A saw's mains cord must not pull on its terminals when someone trips over it. Inside the handle this part holds the cord down on a rib.

Datum: the cord's centreline at the rib.
- Cord: rubber, 8 mm outside.
- The rib's top is 4 mm below the datum. Beside it stand two bosses for 3.5 mm tapping screws, 8.5 mm to each side.
- The handle's wall is 13.2 mm away on one side.
- It must hold against a 100 N pull without cutting the sheath.
- It lies among mains leads: insulating, flame-retardant.
- Fitted from above, with the handle open.
- 20,000 a year.

A bar across the cord, drawn down by two screws, does the whole job. Because it lies among mains leads it is moulded in flame-retardant PA6-GF30 and not stamped from steel.

The bar is 26 × 9 mm and 3 mm thick. Half its length is 13 mm, just inside the handle's wall. The holes are 3.8 mm, 17 mm apart, and leave 2.6 mm to the ends. Between the screws there is 13.5 mm for an 8 mm cord, so it can spread as it is squeezed.

The underside is flat and 9 mm wide, and presses the sheath without biting into it; the narrow rib below makes the cord bend and grip. The corners are rounded to 4 mm. The sides have 2° of draft, so the mould is a plain open-and-shut one.

CAD program (FreeCAD, mm):

```python
"""Cord clamp. The origin is the middle of its underside, 3 mm above the cord's centreline; x runs along the cord, z up."""

import math

import FreeCAD as App
import Part
from FreeCAD import Vector

CLAMP_SCREWS = [(0, s * 8.5) for s in (-1, 1)]

draft = 3 * math.tan(math.radians(2))

# The plate is a cross of two drafted blocks with a quarter cone in each corner
across = Part.Face(Part.makePolygon([
    Vector(-4.5, -9, 0),
    Vector(4.5, -9, 0),
    Vector(4.5 - draft, -9, 3),
    Vector(-4.5 + draft, -9, 3),
    Vector(-4.5, -9, 0),
])).extrude(Vector(0, 18, 0))
along = Part.Face(Part.makePolygon([
    Vector(-0.5, -13, 0),
    Vector(-0.5, 13, 0),
    Vector(-0.5, 13 - draft, 3),
    Vector(-0.5, -13 + draft, 3),
    Vector(-0.5, -13, 0),
])).extrude(Vector(1, 0, 0))

corners = []
for x, y, angle in [(0.5, 9, 0), (-0.5, 9, 90), (-0.5, -9, 180), (0.5, -9, 270)]:
    corner = Part.makeCone(4, 4 - draft, 3, Vector(x, y, 0), Vector(0, 0, 1), 90)
    corner.rotate(Vector(x, y, 0), Vector(0, 0, 1), angle)
    corners.append(corner)

plate = across.multiFuse([along] + corners).removeSplitter()
holes = [Part.makeCone(1.9, 1.9 + draft, 3, Vector(x, y, 0)) for x, y in CLAMP_SCREWS]

result = plate.cut(holes)
Part.show(result)
```
